Closes the outer end of an adjusting screw on a hydraulic motor, against leaking oil and against dirt. The cap's seat on its sealing ring is the datum.

- Screw: M16 x 2, standing 12 to 23 mm above the datum, depending on where it is set. A few more millimetres may be needed after adjustment.
- Sealing ring: copper, 16 x 22 x 1.5, lying on a lock nut 30 mm across flats.
- Oil can creep up the thread at up to 5 bar.
- It must come off with an ordinary spanner for resetting.
- Mud, wash-down and stones.
- Two on each motor, 6,000 a year.

Pressure hardly matters: 5 bar on a 16 mm thread is about 100 N. The cap has to seal, clear the screw and take a spanner, so free-cutting steel turned from hexagon bar and painted does the job.

It is 24 mm across flats, wide enough for its foot to cover the whole 22 mm sealing ring. The blind hole is 31 mm deep. The M16 thread runs 27 mm up, which leaves about 4 mm above the longest screw for later adjustment. The last 4 mm are run-out for the tap, too narrow for the screw to enter. Even the shortest screw is gripped over 12 mm.

At 34 mm high the cap keeps 3 mm of steel over the hole, provided that its floor is cut flat, as drawn. An ordinary 118° drill point would reach 4.2 mm further and break through, so the hole is finished with a flat-bottomed drill. The upper corners are turned off at 30°.

CAD program (FreeCAD, mm):

```python
"""Stop cap."""

import math
import FreeCAD as App
import Part
from FreeCAD import Vector

STOP_THREAD = 16
STOP_CAP_FLATS = 24
STOP_CAP_HEIGHT = 34
COARSE = {6: 1, 8: 1.25, 12: 1.75, 14: 2, 16: 2}


def tan(a):
    return math.tan(math.radians(a))


def tapped(tap, tap_depth, depth):
    """A tapped hole that runs up +z from the origin."""
    drilled = Part.makeCylinder((tap - COARSE[tap]) / 2, depth + 1, Vector(0, 0, -1))
    thread = Part.makeCylinder(tap / 2, tap_depth + 1, Vector(0, 0, -1))
    return drilled.fuse(thread)


def hexagon(flats, foot, top):
    """Six flats on a round whose upper edge is turned off at 30 degrees."""
    radius = flats / 2 / math.cos(math.radians(30))
    corners = [
        Vector(radius * math.cos(math.radians(a)), radius * math.sin(math.radians(a)), foot)
        for a in range(0, 360, 60)
    ]
    bar = Part.Face(Part.makePolygon(corners + corners[:1])).extrude(Vector(0, 0, top - foot))

    # The seam of the round lies over a flat, clear of the corners
    profile = [(0, foot), *hexagon_profile(flats, foot, top), (0, top)]
    points = [Vector(0, r, z) for r, z in profile]
    section = Part.Face(Part.makePolygon(points + points[:1]))
    turned = section.revolve(Vector(0, 0, 0), Vector(0, 0, 1), 360)
    return bar.common(turned)


def hexagon_profile(flats, foot, top):
    corners = round(1.1 * flats) / 2
    return [(corners, foot), (corners, top - (corners - flats / 2 + 0.5) * tan(30)), (flats / 2 - 0.5, top)]


stop_cap_hole = tapped(STOP_THREAD, 27, STOP_CAP_HEIGHT - 3)

cap = hexagon(STOP_CAP_FLATS, 0, STOP_CAP_HEIGHT).cut(stop_cap_hole)

result = cap.removeSplitter()
Part.show(result)
```
